Between the two bogies of a rail vehicle runs a link that carries the travel sensor. It swings on one bogie's nose through about 15° each way, and this pin is its pivot. One per vehicle, 400 a year.

Heights are from the nose's underside. The nose is 10 mm thick with a 6 mm bore. On it lie a 1.5 mm shim and then, from 11.5 to 30.5 mm, two ball bearings of 6 mm bore and 5 mm width with a 9 mm sleeve between them. Under the nose goes a collar 6 mm high with a 6.1 mm bore.

The bearings' inner rings must be clamped to the nose without play, since a loose pivot would show up in the travel reading. They are slid on from above during assembly. Loads stay under 30 N in any direction. The joint must come apart for service.

Bearings have to slide on from above, so the pin can't have a head at the top. One at the bottom would work, with the collar put on the pin first, but it takes thicker bar and more turning. I make it a stud with M5 at both ends, turned from 17-4PH bar. Nuts then clamp collar, nose, shim, bearings and sleeve into one stack.

The middle is ground to 5.99 mm, a close sliding fit in the 6 mm bores of nose and bearings. M5 is smaller than that, so the rings pass the threads freely.

The ground part ends 0.4 mm short of the upper bearing's face and 1.4 mm short of the collar's. The nuts, on washers, therefore press on the stack and never on a shoulder of the pin. A relief 1.4 mm wide and 3.8 mm across parts each thread from the ground length and gives the tools room to run out.

The upper thread is 7 mm long and the lower 22 mm; the whole pin measures 66.5 mm. At 30 N strength decides nothing; the fit does.

The part in CadQuery (millimetres):

```python
"""Link pin. A stud with M5 at both ends; origin level with the nose's underside."""

import cadquery as cq

WASHERS = {3: (3.2, 7, 0.5), 4: (4.3, 9, 0.8), 5: (5.3, 10, 1), 6: (6.4, 12, 1.6)}
PLATE_Z = 130
LINK_Z = 141.5
LINK_H = 11.5
LINK_CAP_T = 7.5
LINK_PIN_D = 5.99
LINK_COLLAR = 6

LINK_NUT_Z = LINK_Z + LINK_H + LINK_CAP_T + WASHERS[5][2]
LINK_PIN_THREAD = (22, 7)
d = LINK_PIN_D


def threaded(start, length, s):
    return [(r, start + s * z) for r, z in ((d / 2, -1.4), (1.9, -1.4), (1.9, 0), (2.5, 0), (2.5, length - 0.6), (1.9, length), (0, length))]


result = (
    cq.Workplane("XZ")
    .polyline(threaded(-LINK_COLLAR, LINK_PIN_THREAD[0], -1)[::-1] + threaded(LINK_NUT_Z - PLATE_Z, LINK_PIN_THREAD[1], 1))
    .close()
    .revolve(360, (0, 0), (0, 1))
)
```
